Two lifting chains pull a stacker's fork carriage upward, and this part is what they pull on. The origin is midway between the chains, with x aft and y sideways.

- Chain anchors: M16 bolts through the bar at (0, ±160), held by nuts 24 mm across flats below.
- Pull: up to 8.3 kN upward on each.
- Supports: steel plates with inner faces at y = ±205, permanently joined.
- Room: fork bars 84 mm ahead of the chain line; a mast cross bar 52 mm behind it.
- The chains are adjusted at their bolts, so the nuts need a flat seat.
- One per truck, 200 trucks a year.

Each chain pulls only 45 mm from a supporting plate, so the bar bends little: 8.3 kN × 45 mm = 374 N m.

A flat bar of S355, 66 mm wide and 20 mm thick, carries it. Beside the 17.5 mm bolt hole, 48.5 mm of width remains, with a modulus of 3,233 mm³. That gives 116 MPa, counting the ends as merely supported; the welds make them stiffer.

The bar is 410 mm long and fills the space between the plates, so both ends are welded directly. It reaches 30 mm ahead of the chain line and 36 mm behind, which leaves 16 mm to the mast's cross bar. Laser cutting gives the outline, and both holes are drilled. The plate's own faces are flat enough for the nuts.

CAD program (OpenSCAD, mm):

```openscad
// Anchor bar.

$fn = 96;

OUTER_Y = 335;  // outer faces of the rails' webs
INNER_Y = 280;
CLEAR_16 = 17.5;

CHAIN_Y = 160;
CHEEK_T = 20;
CHEEK_Y = INNER_Y - (OUTER_Y - INNER_Y);
ANCHOR_BAR_T = 20;

eps = 1;

module block(x0, x1, y0, y1, z0, z1) {
    translate([x0, y0, z0])
        cube([x1 - x0, y1 - y0, z1 - z0]);
}

module holes(d, places, z0, z1) {
    for (p = places)
        translate([p[0], p[1], z0])
            cylinder(d = d, h = z1 - z0);
}

module anchor_bar() {
    difference() {
        block(-30, 36, CHEEK_T - CHEEK_Y, CHEEK_Y - CHEEK_T, 0, ANCHOR_BAR_T);
        holes(CLEAR_16, [[0, -CHAIN_Y], [0, CHAIN_Y]], -eps, ANCHOR_BAR_T + eps);
    }
}

anchor_bar();
```
